Four identical uprights carry the lamp tower of a disinfection robot above its ballasts. You are designing the upright.

The lower plate's top face is the datum. The upper plate's underside lies 264 mm above it. Both plates are 5 mm thick and have a 9 mm hole on each upright's axis, at x = ±88 and y = ±58 mm from the tower's centre. The outer end of each hole can be reached with a key.

The worst load is a person pushing the tower's head with 70 N, 1,062 mm above the datum. Cables pass between the uprights, and their self-adhesive mounts need a flat face to stick to. The space is dry. Expect 1,200 pieces a year.

The push makes a moment of 70 x 1,062 = 74 N m. Across the shorter spacing of 116 mm, two uprights pull and two press with about 320 N each. That is little for an aluminium section, so ease of making decides.

I use stock 30 x 30 T-slot profile, sawn to 264 mm. Its core hole is already the tapping size for M8, so each end needs only a tap, run 24 mm deep. One M8 screw through each plate's 9 mm hole then holds the post, with no brackets or welds. The square ends, 30 mm wide, seat flat on the plates and keep the post upright.

The profile's outer faces take the cable mounts. No coating is needed in a dry space.

The part in FreeCAD (millimetres):

```python
"""Pedestal post."""

import math
import FreeCAD as App
import Part
from FreeCAD import Vector

PLATE_T = 5
SEAM_Z = 228
DECK_Z = SEAM_Z + PLATE_T
POST = 30
PROFILES = {20: (6.2, 1.6, 11, 6, 1.7, 5), 30: (8.2, 2.2, 16.5, 9, 2.3, 6.8)}  # slot, lip, room, depth, web, core hole
FOOT_Z = DECK_Z + PLATE_T
BAY_FLOOR_Z = 507
BAY_UNDER = BAY_FLOOR_Z - PLATE_T


def slotted_section(size):
    """T-slot profile 20 x 20 slot 6, or 30 x 30 slot 8."""
    slot, lip, room, depth, web, core = PROFILES[size]
    face, lean = size / 2, web / math.sqrt(2)
    flank = [(face - depth - lean, face - depth), (room / 2, room / 2 + lean), (room / 2, face - lip), (slot / 2, face - lip), (slot / 2, face)]
    radius = 1.5
    flat = face - radius
    mid = flat + radius / math.sqrt(2)

    # one side with its slot and one rounded corner, repeated four times
    points = [(flat, face)] + flank[::-1] + [(-x, y) for x, y in flank] + [(-flat, face)]
    side = [Part.LineSegment(Vector(*a, 0), Vector(*b, 0)).toShape() for a, b in zip(points, points[1:])]
    side.append(Part.Arc(Vector(-flat, face, 0), Vector(-mid, mid, 0), Vector(-face, flat, 0)).toShape())
    outline = Part.Wire([e.rotated(Vector(0, 0, 0), Vector(0, 0, 1), 90 * i) for i in range(4) for e in side])
    bore = Part.Wire(Part.makeCircle(core / 2))
    return Part.Face(outline).cut(Part.Face(bore)).Faces[0]


section = slotted_section(POST)
length = BAY_UNDER - FOOT_Z
thread = 8

bar = section.extrude(Vector(0, 0, length))
for z in (0, length - 3 * thread):
    bar = bar.cut(Part.makeCylinder(thread / 2, 3 * thread, Vector(0, 0, z)))

result = bar
Part.show(result)
```
